This part carries a tilt servo motor on the back of a gear housing and fixes the spur gears' 57.5 mm centre distance. Places (x, z) count from the housing's left side and the machine table.

- Housing: 138 wide, z 24 to 272. M8 threads (77.5, 36), (20, 90), (20, 230), (127, 90), (127, 230); 8 mm dowels (20, 115), (127, 190). At (77.5, 85) the worm's 9.5 mm screw head can stand out 2.3 mm. Air fitting (23, 160) and breather (77.5, 210), up to 15 wide, stand out further.
- Motor: centre (77.5, 142.5), face 17.5 behind the housing; spigot 70, M6 on 90, pinion 42.5; 3.6 kg, 3.18 N m.
- Sheet case: 150 wide, M4 at x 40 and 110, z 32 and 236. Foam ring 142 x 204, centre (75, 147), 6 wide, squeezed from 3 to 2.

It needs an earthing point. Coolant outside; 300 yearly.

The gears' centre distance runs through this plate, so I mill motor seat and dowel holes in one piece of C45 flat bar, 154 x 246 x 17.5 mm. It reaches 16 mm past the housing to back the wider case.

The 70 mm seat goes right through, so the 42.5 mm pinion enters already fixed to its motor. The pinion's tooth force is small, 3.18 / 0.020 = 159 N; the thickness follows from the motor's position. It also gives room for blind M6 threads, 11 mm deep.

The M8 heads are sunk 9 mm, because the case's flange lies over three of them. A groove 2 mm deep squeezes the 3 mm foam while the flange rests on metal.

On the housing side, a 22 mm recess, 4 mm deep, clears the worm's screw head. Two 18 mm holes let air fitting and breather through. Left dry, the joint between plate and housing lets coolant creep along it to the gears, and through these two holes into the case. So the plate is bolted on with a film of flange sealant, laid round the gear room, both holes and all five M8 screws, and kept off the breather. The bonding strap gets an M4 thread in the top edge.

The model, in CadQuery:

```python
"""Motor plate."""

import cadquery as cq

CLEAR = {8: 9}
HEAD = {8: 13}
AXIS_Z = 160
WHEEL_X = 77.5
HALF = 112.5
HOUSING_TOP = 272
MOTOR_PLATE_W, MOTOR_PLATE_Y, MOTOR_PLATE_Z = 154, 130, 26
MODULE = 2.5
WORM_D = 30
TAKE_UP = 4
GEAR_MODULE = 1.25
GEAR_TEETH = 60
FOAM_GAP = 2
CASE_W = 150
CASE_SEAL, CASE_SEAL_W = (142, 204, 9), 6

WHEEL_TEETH, PINION = 48, 32
MOTOR_PCD, MOTOR_SPIGOT = 90, 70
WORM_Z = AXIS_Z - (MODULE * WHEEL_TEETH + WORM_D) / 2
MOTOR_Z = WORM_Z + GEAR_MODULE * (GEAR_TEETH + PINION) / 2

# points on the outer face are (z, x), points on the inner face are (x, z)
TILT_AIR = [(AXIS_Z, 23)]
TILT_BREATHER = [(210, WHEEL_X)]
MOTOR_PLATE_SCREWS = [(36, WHEEL_X), *[(z, x) for x in (20, 127) for z in (90, 230)]]
MOTOR_PLATE_DOWELS = [(20, 115), (127, 190)]  # they fix the centres of the spur gears
EARTH_SCREW = [(147, 121)]  # it takes the machine's bonding strap
CASE_SCREWS = [(z, x) for x in (40, 110) for z in (32, 236)]
MOTOR_PLATE_T = MOTOR_PLATE_Y - HALF

outer = cq.Workplane("ZX", origin=(0, MOTOR_PLATE_Y, 0))
inner = cq.Workplane("XZ", origin=(0, HALF, 0))  # it meets the housing on a film of flange sealant
top = cq.Workplane("XY", origin=(0, 0, HOUSING_TOP))
motor = cq.Workplane("ZX", origin=(WHEEL_X, MOTOR_PLATE_Y, MOTOR_Z))


def case_seal_block(radius):
    """Rounded block, as deep as the seal's groove, with the given corner radius."""
    w, h, r = CASE_SEAL
    return (
        cq.Workplane("ZX", origin=(CASE_W / 2, MOTOR_PLATE_Y, 147))
        .rect(h - 2 * r, w - 2 * r)
        .offset2D(radius)
        .extrude(-FOAM_GAP)
    )


case_seal = case_seal_block(CASE_SEAL[2]).cut(case_seal_block(CASE_SEAL[2] - CASE_SEAL_W))

plate = (
    cq.Workplane("XY", origin=(0, HALF, MOTOR_PLATE_Z))
    .box(MOTOR_PLATE_W, MOTOR_PLATE_T, HOUSING_TOP - MOTOR_PLATE_Z, centered=False)
    .edges("|Y")
    .fillet(3)
    .cut(case_seal)
)

# motor spigot and its M6 screws
plate = plate.copyWorkplane(motor).pushPoints([(0, 0)]).hole(MOTOR_SPIGOT)
plate = plate.copyWorkplane(motor).polarArray(MOTOR_PCD / 2, 45, 360, 4).cboreHole(5, 6, 11, 13)

# plate screws, air and breather
plate = plate.copyWorkplane(outer).pushPoints(MOTOR_PLATE_SCREWS).cboreHole(CLEAR[8], HEAD[8] + 1, 9)
plate = plate.copyWorkplane(outer).pushPoints(TILT_AIR + TILT_BREATHER).hole(18)

# M4 threads, each with its deeper tap drill
plate = plate.copyWorkplane(outer).pushPoints(CASE_SCREWS).cboreHole(3.3, 4, 8, 9.4)
plate = plate.copyWorkplane(top).pushPoints(EARTH_SCREW).cboreHole(3.3, 4, 10, 11.4)

# dowels, reamed under size, and the recess at the end of the worm
plate = plate.copyWorkplane(inner).pushPoints(MOTOR_PLATE_DOWELS).hole(7.98, 13)
plate = plate.copyWorkplane(inner).pushPoints([(WHEEL_X, WORM_Z)]).hole(22, TAKE_UP)

result = plate
```
